This is the lower leg of a six-legged indoor robot, twelve a year, from the knee servo to the foot. With the knee axis as datum, x outward and y up, the servo's case fills x −10 to 10 and y −30 to 10, and its four M3 screws arrive at x ±5, y 14 and −34, with no room for nuts. The servo already sits in a holder that closes its outer side, so this piece must go on from the body's side. A bonded foot cap bears on it at x 9, y −141. The foot brings 19 N from below and up to 10 N from the side. At full bend the thigh's cross-piece, 25 mm wide, faces the knee axis from 28 mm away, 50° from the shin's line on the body's side.

Without room for nuts the screws need threads in the shin itself, so I take 4 mm of 6061, which taps well. The blank is laser-cut; milling thins it, and the M3 holes are drilled and tapped in the first set-up.

The window for the case is open on the outer side, with 0.3 mm of play, so the shin slides on from the body's side. The inner edge at x −13 passes the thigh's cross-piece by 0.4 mm at full bend.

Below y −40 the blade tapers from 25 to 6 mm. Both faces are milled down to a 2.5 mm web, which leaves a 6 mm wide rib of full thickness along the outer edge. At the top of the taper the rib makes it 1.7 times as stiff sideways as a plain 2.5 mm blade. There 10 N at the floor, 111 mm below, gives about 39 MPa.

A tang of 3.6 × 7 mm at the tip locates the foot.

CAD program (CadQuery, mm):

```python
"""Shin."""

import cadquery as cq

SERVO_LENGTH, SERVO_WIDTH = 40, 20
SERVO_OFFSET = 10  # output axis to the middle of the case
LUG_HOLES = (48, 10)
SHIN_THICK, SHIN_WEB = 4, 2.5
SHIN_OUTER, SHIN_INNER, SHIN_TOP, SHIN_TAPER_FROM = 12, -13, 18.5, -40
SHIN_RIB, SHIN_WINDOW_PLAY, SHIN_WEB_CORNER = 6, 0.3, 3.5
SHIN_LENGTH = 151  # knee axis to the underside of the sole
FOOT_HIGH = 9
TANG_WIDE = 3.6
TANG_LONG = 7
SOLE_THICK = 1
FOOT_X = SHIN_OUTER - SHIN_RIB / 2
FOOT_TOP = -(SHIN_LENGTH - SOLE_THICK - FOOT_HIGH)
LUG_POINTS = [(SERVO_OFFSET + end * LUG_HOLES[0] / 2, side * LUG_HOLES[1] / 2) for end in (-1, 1) for side in (-1, 1)]
SHIN_HOLES = [(y, -x) for x, y in LUG_POINTS]


def shin_blank():
    rib = SHIN_OUTER - SHIN_RIB
    window = SERVO_WIDTH / 2 + SHIN_WINDOW_PLAY
    blank = (
        cq.Workplane("XY")
        .polyline([(SHIN_INNER, SHIN_TOP), (SHIN_INNER, SHIN_TAPER_FROM), (rib, FOOT_TOP), (SHIN_OUTER, FOOT_TOP), (SHIN_OUTER, SHIN_TOP)])
        .close()
        .extrude(SHIN_THICK)
        .edges("|Z and >Y")
        .fillet(4)
    )
    tang = (
        cq.Workplane("XY")
        .center(FOOT_X, FOOT_TOP - TANG_LONG / 2)
        .rect(TANG_WIDE, TANG_LONG)
        .extrude(SHIN_THICK)
    )
    servo = (
        cq.Workplane("XY")
        .center(SERVO_WIDTH - window, -SERVO_OFFSET)
        .rect(2 * SERVO_WIDTH, SERVO_LENGTH + 2 * SHIN_WINDOW_PLAY)
        .extrude(SHIN_THICK)
        .edges("|Z")
        .fillet(1.5)
    )
    return blank.union(tang).cut(servo)


step = (SHIN_THICK - SHIN_WEB) / 2
holes = cq.Workplane("XY").pushPoints(SHIN_HOLES).circle(3 / 2).extrude(SHIN_THICK)  # M3
shin = shin_blank().cut(holes)

# the web is thinned on both faces and leaves a rib along the outer edge
pocket = (
    cq.Workplane("XY")
    .center(SHIN_OUTER - SHIN_RIB - SERVO_WIDTH, SHIN_TAPER_FROM - SHIN_LENGTH / 2)
    .rect(2 * SERVO_WIDTH, SHIN_LENGTH)
    .extrude(step)
    .edges("|Z")
    .fillet(SHIN_WEB_CORNER)
)
shin = shin.cut(pocket).cut(pocket.translate((0, 0, SHIN_THICK - step)))

result = shin
```
